In a small scissor lift, the upper rear ends of two arms carry a platform and slide along it as it rises. One cross bar joins the arms and does the sliding.

All positions are from the lift's middle plane:

- Arms: 5 mm thick, inner faces at ±13.5 mm, bores 6.00 mm. They must stay parallel and move as one.
- Platform plates: anodised aluminium, 5 mm thick, inner faces at ±25.5 mm, each with a straight slot 6.1 mm wide.
- Travel: 85 mm, in about 33 s, while the bar also turns with the arms through 57°.
- Load: up to 100 N on each plate.
- Coating mist and wash-down; no regular greasing.
- 60 a year.

The bar rubs on anodised aluminium under mist with little or no grease. Brass C360 runs on it without seizing and doesn't rust.

The middle stays 9 mm drawn bar, 27 mm long, and its shoulders set the distance between the arms. Next to them, 5 mm of 6.03 mm diameter is pressed into each arm's 6.00 mm bore, so both arms move as one without a screw. The ends are 5.94 mm, which leaves 0.16 mm of play in the slots. They reach ±30.5 mm, level with the plates' outer faces.

Each end is a short cantilever. With 100 N at the middle of a plate, 9.5 mm from the arm, it sees 950 N mm / 20.6 mm³ = 46 MPa. The slot is pressed with 100 / (5.94 × 5) = 3.4 MPa. Both are modest at this slow speed. Only the ends need turning.

CAD program (CadQuery, mm):

```python
"""Slide bar."""

import cadquery as cq

RUN = 0.06
PRESS = 0.03
ARM_T = 5
INNER_X = 13.5
INSIDE = 25.5
PIN_D = 6
BAR_D = 9
PLATE_T = 5

pins = (
    cq.Workplane("XY")
    .circle((PIN_D - RUN) / 2)
    .extrude(INSIDE + PLATE_T, both=True)
    .faces("|Z")
    .chamfer(0.3)
)
seats = cq.Workplane("XY").circle((PIN_D + PRESS) / 2).extrude(INNER_X + ARM_T, both=True)
bar = cq.Workplane("XY").circle(BAR_D / 2).extrude(INNER_X, both=True)

result = bar.union(seats).union(pins)
```
